- Holds a vacuum jet and joins it to cup line, silencer, switch and machine.
- Datum: X from the seam with the valve housing, Z from the base.
- Valve housing: four side lugs, 6 long, 5.5 high, 4 thick, at Z 9.8 and 28; 2 mm cross pins at X 2.6.
- Nozzle, Z 18: collar sealing in a 12 bore, 4.8 long. Diffuser: land sealing in a 10.6 bore, X 30.2 to 36.2, which must be stopped there; 9.6 tail to X 72.5.
- Blow-off jet: 5 bore, Z 4.7, 4 long; its air must reach the space round the nozzle.
- Top, Z 51: cup port M14 x 1 at X 24, 17 long, O-ring in a 15 bore; hollow stem at X 6, 6 x 1 O-ring at the top, M5 thread 4.1 to 14.5 deep, sensing the same space; switch post with 2.4 pegs, 1.5 long, at X 13.2, Y ±6.3.
- Silencer: G3/8 male, 9 long, Z 18.
- Two M4 studs across, 20 apart, 1 N m.
- Room: 22 wide, X up to 95.
- 5,000 a year.

Bores and hollows enter from both ends, the top and the base, so this is a moulding with slides, in PBT-GF30. Threads are cut later.

A barrel of 20 mm diameter runs to X 86 and ends in the G3/8 thread. Inside, a shoulder 2 mm thick at X 36.5 stops the diffuser; jet parts go in from the seam. A tower carries the cup port straight down to the jet.

The stem's hole continues as a 3.2 mm sensing bore into the nozzle space. A 2.5 mm drill passes through that same bore and on down to the jet's passage. The blow-off air gets its riser this way, with no outside hole to plug.

The foot is cored from below, but a stud at 1 N m clamps with about 1,250 N. Each 4.2 mm hole, at X 12 and 32, therefore has a boss 9.2 mm wide across the foot. Its 57 mm² carries 22 MPa.

CAD program (build123d, mm):

```python
"""Ejector housing."""

from functools import cache
from math import radians, tan
from build123d import *

WIDTH = 20
CORNER_R = 1
DRAFT = 0.6  # degrees, on corings and on walls that run along a pull; seal seats are parallel
SLOPE = tan(radians(DRAFT))
POCKET_R = 1
LEAD_IN = 0.4
SEAT_GAP = 0.3  # under a spigot
PLAY = 0.1
SQUEEZE = 0.8  # what is left of an O-ring's cord
FINE_CORD = 1
FINE_GROOVE_W = 1.4
JET_Z = 18
TOP_Z = 51
PANEL_DEPTH = 0.4
RIB_W, RIB_H, RIB_PITCH = 2.9, 0.25, 4.25
RIB_FOOT_Z, RIB_TOP_Z, RIB_RAMP = 12.5, 25, 2.5
G38_D, G38_CORE = 16.662, 15.25  # G3/8
DRILL_CONE = tan(radians(31))  # of a 118 degree point
SPIGOT_D, SPIGOT_PITCH = 14, 1  # M14 x 1
PORT_SPIGOT_L = 17
SOCKET_SEAL_D, SOCKET_SEAL_L, SOCKET_CORE = 15, 2.2, 13
PORT_SOCKET_L = PORT_SPIGOT_L + SPIGOT_PITCH
HOUSING_H = 39
LUG_L, LUG_H, LUG_GAP = 6, 5.5, 0.1
LUG_T = 4  # each pin fills both its lugs
PIN_D = 2
PIN_X = 2.6
PIN_ZS = (9.8, 28)
BLOW_Z = 4.7
TOWER_X, FOOT_L, BARREL_L, BLEND_R = 24, 44.5, 86, 2
MOUNT_D, MOUNT_XS, MOUNT_Z = 4.2, (12, 32), 5.2
PANEL_TOP_Z, PANEL_END, PANEL_ANGLE = 40.3, 77.8, 10
SIDE_RIBS, BARREL_GROOVES = 4, 10
SLOT_W, SLOT_Z, SLOT_H, SLOT_L, SLOT_RECESS = 17.4, 2.9, 2.6, 4, 0.4
NOZZLE_SEAT_D, NOZZLE_SEAT_L, DIFFUSER_SEAT_D, DIFFUSER_SEAT_L, SHOULDER_X, SHOULDER_T = 12, 4.8, 10.6, 6, 36.5, 2
EXHAUST_D, EXHAUST_THREAD_L, EXHAUST_CORE_L = 14.4, 11, 13.2
RISER_D, BLOW_END_D = 2.5, 3.2  # blow-off air rises to the vacuum chamber in line with the sensing bore
SENSE_D, SENSE_RUN_OUT = 3.2, 1.5
GATE_RELIEF_W, GATE_RELIEF_H, GATE_RELIEF = 5, 8, 0.3  # clears the gate marks of the plate and cover that lie on the valve housing, from Z 39 up, and end at the seam
EJECTOR_TOP_POCKETS = [(2, 15, 5, 7.6, 18.5), (11.2, 14.2, -7.6, 7.6, 25.3), (8, 15, 5.2, 7.6, 27.5)]
MOUNT_BOSS, MOUNT_SLOT, FOOT_ROOM = 4.6, 1.2, 7.6  # to each side of the hole's axis, and of the foot's middle
FOOT_BAYS = [(MOUNT_XS[0] + MOUNT_BOSS, MOUNT_XS[1] - MOUNT_BOSS), *[(x - MOUNT_SLOT, x + MOUNT_SLOT) for x in MOUNT_XS]]
EJECTOR_BASE_POCKETS = [(2, MOUNT_XS[0] - MOUNT_BOSS, 4.3, FOOT_ROOM, 5.2), *[(*bay, -FOOT_ROOM, FOOT_ROOM, 10.2) for bay in FOOT_BAYS],
                        *[(*bay, 5.2, FOOT_ROOM, 12.7) for bay in FOOT_BAYS], (9.5, MOUNT_XS[0], -4.6, 4.6, 10.2),
                        (MOUNT_XS[1] + MOUNT_BOSS, FOOT_L - SLOT_L, -FOOT_ROOM, FOOT_ROOM, 9.2)]
DIFFUSER_D = 9.6
JET_SEAT_D = 5
JET_HALF = 4
STEM_X = 6
POST_H = 10.5
M5_D = 5
M5_PITCH = 0.8
M5_CORE = 4.2
STEM_L = 25
SHANK_D = 6
STEM_CLEAR_D, STEM_CLEAR_L = SHANK_D + 0.4, 4.5  # clears the plain shank and the thread's run-out
STEM_SOCKET_L = STEM_L - POST_H + 1.5 * M5_PITCH
UP = (Align.CENTER, Align.CENTER, Align.MIN)


def outline(points):
    with BuildSketch() as sketch:
        with BuildLine():
            Polyline(*points, close=True)
        make_face()
    return sketch.sketch


def turned(points, at=Plane.XY):
    """A body of revolution about the plane's Z from (radius, height) corners."""
    with BuildPart() as body:
        with BuildSketch(Plane.XZ):
            add(outline(points))
        revolve(axis=Axis.Z)
    return body.part.moved(at.location)


def facing(x, y, z, way):
    """The plane at a mouth, with Z into the material."""
    return Plane(origin=(x, y, z), z_dir=way)


def cored(d, start, end):
    """Corners of a drafted hole that is d wide at its start."""
    return [(d / 2, start), (d / 2 - (end - start) * SLOPE, end)]


def run_out(core, start, end, d, floor):
    """Corners of a tap drill's hole beyond its thread, and of the cored hole that it opens into."""
    return [(core / 2, start), (core / 2, end), *cored(d, end + (core - d) / 2 * DRILL_CONE, floor)]


def seat(d, depth):
    """Corners of a parallel seat with its lead-in."""
    return [(d / 2 + LEAD_IN * 0.6, 0), (d / 2, LEAD_IN * 1.5), (d / 2, depth)]


def hole(corners, at):
    return turned([(0, corners[0][1]), *corners, (0, corners[-1][1])], at)


def pocket(x0, x1, y0, y1, depth, way):
    with BuildPart() as core:
        with BuildSketch():
            with Locations(((x0 + x1) / 2, (y0 + y1) / 2)):
                RectangleRounded(x1 - x0, y1 - y0, POCKET_R)
        extrude(amount=way * depth)
        walls = core.faces().filter_by(lambda face: abs(face.normal_at().Z) < 0.5)
        draft(walls, Plane(origin=(0, 0, 0), z_dir=(0, 0, way)), DRAFT)
    return core.part


def pockets(rows, z, way):
    """Drafted corings from the face at z, upward (1) or downward (-1)."""
    with BuildPart() as cores:
        with Locations((0, 0, z)):
            for x0, x1, y0, y1, depth in rows:
                for sides in sorted({(y0, y1), (-y1, -y0)}):
                    add(pocket(x0, x1, *sides, depth, way))
    return cores.part


def threaded_socket(depth):
    """Corners of the M14 x 1 socket of a port insert, with the seat for its O-ring."""
    return [*seat(SOCKET_SEAL_D, SOCKET_SEAL_L), (SPIGOT_D / 2, SOCKET_SEAL_L), (SPIGOT_D / 2, depth)]


def lugs(gap=0.0):
    """The four lugs that reach across the seam, X from the seam; with a gap, their recesses."""
    inner = WIDTH / 2 - LUG_T - gap
    with BuildPart() as body:
        for z in PIN_ZS:
            with BuildSketch(Plane.XY.offset(z)):
                add(outline([(-CORNER_R, inner), (0, inner), (LUG_L + gap, inner + 0.1), (LUG_L + gap, WIDTH / 2), (-CORNER_R, WIDTH / 2)]))
                mirror(about=Plane.XZ)
            extrude(amount=LUG_H / 2 + gap, both=True)
    return body.part


def side_ribs(x, count):
    """Ribs on both sunk panels, centred on x; their tops run out into the panel."""
    floor = WIDTH / 2 - PANEL_DEPTH
    with BuildPart() as ribs:
        with BuildSketch(*[Plane.YZ.offset(x + (k - (count - 1) / 2) * RIB_PITCH) for k in range(count)]):
            add(outline([(floor, RIB_FOOT_Z), (floor + RIB_H, RIB_FOOT_Z), (floor + RIB_H, RIB_TOP_Z - RIB_RAMP), (floor, RIB_TOP_Z)]))
            mirror(about=Plane.YZ)
        extrude(amount=RIB_W / 2, both=True)
    return ribs.part


def tower_plan(radius):
    with BuildSketch() as sketch:
        Rectangle(TOWER_X, 2 * radius, align=(Align.MIN, Align.CENTER))
        with Locations((TOWER_X, 0)):
            Circle(radius)
    return sketch.sketch


def panel_edge(x, z):
    """Height of a panel's edge that starts at z beside the lugs."""
    return z + (x - LUG_L) * tan(radians(PANEL_ANGLE))


def ejector_panel_body():
    """Tower and barrel at the level of the sunk panel, blended into each other."""
    radius = WIDTH / 2 - PANEL_DEPTH
    with BuildPart() as body:
        extrude(Plane.XY.offset(1) * tower_plan(radius), amount=TOP_Z - 2)
        with BuildSketch(Plane.YZ.offset(TOWER_X)):
            with Locations((0, JET_Z)):
                Circle(radius - 0.05)
        extrude(amount=BARREL_L - TOWER_X - 1)
        crotch = body.edges().filter_by(GeomType.BSPLINE)
        fillet(crotch, BLEND_R)
        for k in range(BARREL_GROOVES):
            end = PANEL_END - k * RIB_PITCH
            start, floor = end - RIB_PITCH + RIB_W, radius - RIB_H - 0.05
            add(turned([(floor, start), (floor, end), (radius, end), (radius, start)], facing(0, 0, JET_Z, (1, 0, 0))), mode=Mode.SUBTRACT)
        add(side_ribs(LUG_L + RIB_PITCH * SIDE_RIBS / 2, SIDE_RIBS))
    return body.part


def ejector_frame():
    """Foot, barrel and the tower's collar at full width, open where the panel lies."""
    half, lean = WIDTH / 2, WIDTH / 2 * SLOPE
    with BuildPart() as frame:
        with BuildSketch() as foot:
            add(outline([(0, -half), (FOOT_L - lean, -half), (FOOT_L, 0), (FOOT_L - lean, half), (0, half)]))
            fillet(foot.vertices().filter_by(lambda v: v.X > 0 and abs(v.Y) > 1), CORNER_R)
        extrude(amount=JET_Z)
        with BuildSketch(Plane.YZ):
            with Locations((0, JET_Z)):
                Circle(half)
        extrude(amount=BARREL_L)
        Box(TOWER_X / 2, WIDTH, TOP_Z, align=(Align.MIN, Align.CENTER, Align.MIN))
        extrude(Plane.XY.offset(PANEL_TOP_Z - 1) * tower_plan(half), amount=TOP_Z - PANEL_TOP_Z + 1)
        with BuildSketch(Plane.XZ):
            add(outline([(LUG_L, RIB_FOOT_Z), (PANEL_END, panel_edge(PANEL_END, RIB_FOOT_Z)),
                         (PANEL_END, panel_edge(PANEL_END, PANEL_TOP_Z)), (LUG_L, PANEL_TOP_Z)]))
        extrude(amount=WIDTH, both=True, mode=Mode.SUBTRACT)
    return frame.part


@cache
def ejector_rear_cores():
    ahead = (1, 0, 0)
    with BuildPart() as cores:
        seat_start, tail = SHOULDER_X - DIFFUSER_SEAT_L, DIFFUSER_D / 2 + 0.1
        add(hole([*seat(NOZZLE_SEAT_D, NOZZLE_SEAT_L), cored(NOZZLE_SEAT_D, NOZZLE_SEAT_L, seat_start)[-1], (DIFFUSER_SEAT_D / 2, seat_start + 2 * LEAD_IN),
                  (DIFFUSER_SEAT_D / 2, SHOULDER_X), (tail, SHOULDER_X), (tail, SHOULDER_X + SHOULDER_T)], facing(0, 0, JET_Z, ahead)))
        depth = JET_HALF + SEAT_GAP
        add(hole([*seat(JET_SEAT_D, depth), *cored(BLOW_END_D, depth, STEM_X + RISER_D / 2 + 0.2)], facing(0, 0, BLOW_Z, ahead)))
        with BuildSketch(Plane.YZ):
            with Locations((0, HOUSING_H - 0.5)):
                RectangleRounded(GATE_RELIEF_W, GATE_RELIEF_H, POCKET_R / 2, align=(Align.CENTER, Align.MIN))
        extrude(amount=GATE_RELIEF)
    return cores.part


@cache
def ejector_top_cores():
    down, drop = (0, 0, -1), TOP_Z - JET_Z
    with BuildPart() as cores:
        add(hole([*threaded_socket(PORT_SOCKET_L), *cored(SOCKET_CORE, PORT_SOCKET_L, drop)], facing(TOWER_X, 0, TOP_Z, down)))
        depth, clear = STEM_SOCKET_L, STEM_CLEAR_D / 2
        add(hole([*seat(SHANK_D + 2 * SQUEEZE * FINE_CORD, FINE_GROOVE_W), (clear, FINE_GROOVE_W), (clear, STEM_CLEAR_L), (M5_D / 2, STEM_CLEAR_L),
                  (M5_D / 2, depth), *run_out(M5_CORE, depth, depth + SENSE_RUN_OUT, SENSE_D, drop - NOZZLE_SEAT_D / 2 + 0.5)],
                 facing(STEM_X, 0, TOP_Z, down)))
        add(pockets(EJECTOR_TOP_POCKETS, TOP_Z, -1))
    return cores.part


@cache
def ejector_base_cores():
    """The foot's corings. Between the side walls each mounting hole is an arch, open to the base, with a slot in its crown."""
    half = (MOUNT_D + PLAY) / 2
    with BuildPart() as arch:
        with BuildSketch(Plane.XZ):
            with Locations((0, MOUNT_Z)):
                Circle(half)
            add(outline([(-half - MOUNT_Z * SLOPE, 0), (half + MOUNT_Z * SLOPE, 0), (half, MOUNT_Z), (-half, MOUNT_Z)]))
        extrude(amount=WIDTH / 2, both=True)
        add(pocket(-MOUNT_BOSS, MOUNT_BOSS, -FOOT_ROOM, FOOT_ROOM, MOUNT_Z + MOUNT_D, 1), mode=Mode.INTERSECT)
    with BuildPart() as cores:
        add(pockets(EJECTOR_BASE_POCKETS, 0, 1))
        with Locations(*[(x, 0) for x in MOUNT_XS]):
            add(arch.part)
    return cores.part


@cache
def ejector_front_core():
    """The G3/8 exhaust thread, and the room round the diffuser's tail."""
    return hole([(G38_D / 2 + LEAD_IN, 0), (G38_D / 2, LEAD_IN), (G38_D / 2, EXHAUST_THREAD_L),
                 *run_out(G38_CORE, EXHAUST_THREAD_L, EXHAUST_CORE_L, EXHAUST_D, BARREL_L - SHOULDER_X - SHOULDER_T)], facing(BARREL_L, 0, JET_Z, (-1, 0, 0)))


@cache
def ejector_slot_core():
    """The slot in the foot's end, and the shallow recess above it."""
    end = Plane(origin=(FOOT_L, 0, SLOT_Z), x_dir=(0, -1, 0), z_dir=(-1, 0, 0))
    with BuildPart() as core:
        with BuildSketch(end):
            Rectangle(SLOT_W, JET_Z - SLOT_Z, align=(Align.CENTER, Align.MIN))
            with Locations((0, JET_Z - SLOT_Z)):
                Circle(WIDTH / 2 + 0.5, mode=Mode.SUBTRACT)
        extrude(amount=SLOT_RECESS)
        with BuildSketch(end):
            Rectangle(SLOT_W, SLOT_H, align=(Align.CENTER, Align.MIN))
        extrude(amount=SLOT_L + 0.2, taper=DRAFT)
    return core.part


@cache
def ejector_moulding():
    with BuildPart() as housing:
        add(ejector_frame())
        add(ejector_panel_body())
        add(lugs(LUG_GAP), mode=Mode.SUBTRACT)
        with Locations(*[(PIN_X, 0, z) for z in PIN_ZS]):
            Cylinder(PIN_D / 2, WIDTH, rotation=(90, 0, 0), mode=Mode.SUBTRACT)
        for x in MOUNT_XS:  # clear for M4
            for side in (-1, 1):
                add(hole(seat(MOUNT_D, WIDTH / 2), facing(x, side * WIDTH / 2, MOUNT_Z, (0, -side, 0))), mode=Mode.SUBTRACT)
        for cores in (ejector_rear_cores(), ejector_top_cores(), ejector_base_cores(), ejector_front_core(), ejector_slot_core()):
            add(cores, mode=Mode.SUBTRACT)
    return housing.part


@cache
def make_ejector_housing():
    with BuildPart() as housing:
        add(ejector_moulding())
        with Locations((STEM_X, 0, BLOW_Z)):  # drilled through the sensing bore, so it needs no plug
            Cylinder(RISER_D / 2, JET_Z - BLOW_Z, align=UP, mode=Mode.SUBTRACT)
    return housing.part


result = make_ejector_housing()
```
